Three upright lead screws raise the bed of a 3D printer, and each needs a foot on the 1 mm steel floor that holds its ball bearing and the lower end of its guide rod. The bearing is a 625 (5 x 16 x 5 mm) and rests on the floor over a 12 mm hole; the 8 mm h6 rod stands 32 mm from the screw's axis. At its lowest the bed's carrier must be stopped 13 mm above the floor, at the rod; the screw heads under its nut then come down to 7.1 mm within 11 mm of the screw's axis. If the drive pushes on against that stop, each screw lifts its bearing with up to 73 N. Yearly need: 900,000.

Bed weight goes straight through the bearing into the floor, so the foot mainly locates things and holds the bearing down. Glass-filled PA6 is stiff enough, and one moulding keeps screw and rod at their 32 mm.

The bearing is pressed into a 15.92 mm seat, open to the floor, under a 1.5 mm lip. That part ends at 6.5 mm, 0.6 mm below the nut's screw heads. The rod's post is 14 mm across and 13 mm high, so its top is the carrier's stop.

Two tapping screws come up through the floor halfway between screw and rod. When the drive pushes against the stop, the foot pivots at the rod, and the screws share 73 x 32 / 16 = 146 N.

A moulded bore isn't round enough to set the rod, so its seat is reamed to 7.95 mm and countersunk for pressing in. A 2.5 mm plate joins it all.

The model, in CadQuery:

```python
"""Screw foot. Holds a lead screw's 625 bearing down on the floor, and the guide rod's end."""

import cadquery as cq

DRAFT = 1
PILOT = 2.3
BOSS = 6.5
REAMED_GRIP = 0.05
MOULDED_GRIP = 0.08
LEAD_IN = 0.5  # the chamfer at the mouth of a seat
FLOOR_Z = 26
CUBE = 256
ROD = 8
BED_DROP = 191
Z_RANGE = [BED_DROP - CUBE, BED_DROP]
Z_SPAN = 32
FOOT_SCREWS = [(-8.5, 16), (8.5, 16)]
CARRIER_Z = 104

ROD_SEAT = ROD - REAMED_GRIP
FOOT_TALL = CARRIER_Z + Z_RANGE[0] - FLOOR_Z  # the bed carrier stops on it

foot = (
    cq.Workplane("XY")
    .polyline([(-10, 0), (10, 0), (12.5, 18), (6, Z_SPAN), (-6, Z_SPAN), (-12.5, 18)])
    .close()
    .extrude(2.5)
    .edges("|Z")
    .edges("<X or >X")
    .fillet(4)
)

foot = (
    foot.union(cq.Workplane("XY").circle(21.5 / 2).extrude(6.5, taper=DRAFT))
    .union(cq.Workplane("XY").center(0, Z_SPAN).circle(14 / 2).extrude(FOOT_TALL, taper=DRAFT))
    .union(
        cq.Workplane("XY", origin=(0, 0, 2.5))
        .pushPoints(FOOT_SCREWS)
        .circle(BOSS / 2)
        .extrude(6.8 - 2.5, taper=DRAFT)
    )
)

foot = (
    foot.cut(cq.Workplane("XY").circle((16 - MOULDED_GRIP) / 2).extrude(5))
    .cut(cq.Workplane("XY", origin=(0, 0, 5)).circle(12 / 2).extrude(1.5))
    .cut(cq.Workplane("XY").center(0, Z_SPAN).circle(ROD_SEAT / 2).extrude(FOOT_TALL))
    .cut(cq.Workplane("XY").pushPoints(FOOT_SCREWS).circle(PILOT / 2).extrude(6.8))
)

# the mouths of the bearing's seat and the rod's seat
foot = foot.faces("<Z").edges(cq.selectors.NearestToPointSelector((0, 0, 0))).chamfer(LEAD_IN)
foot = foot.faces(">Z").edges(cq.selectors.RadiusNthSelector(0)).chamfer(LEAD_IN)

result = foot
```
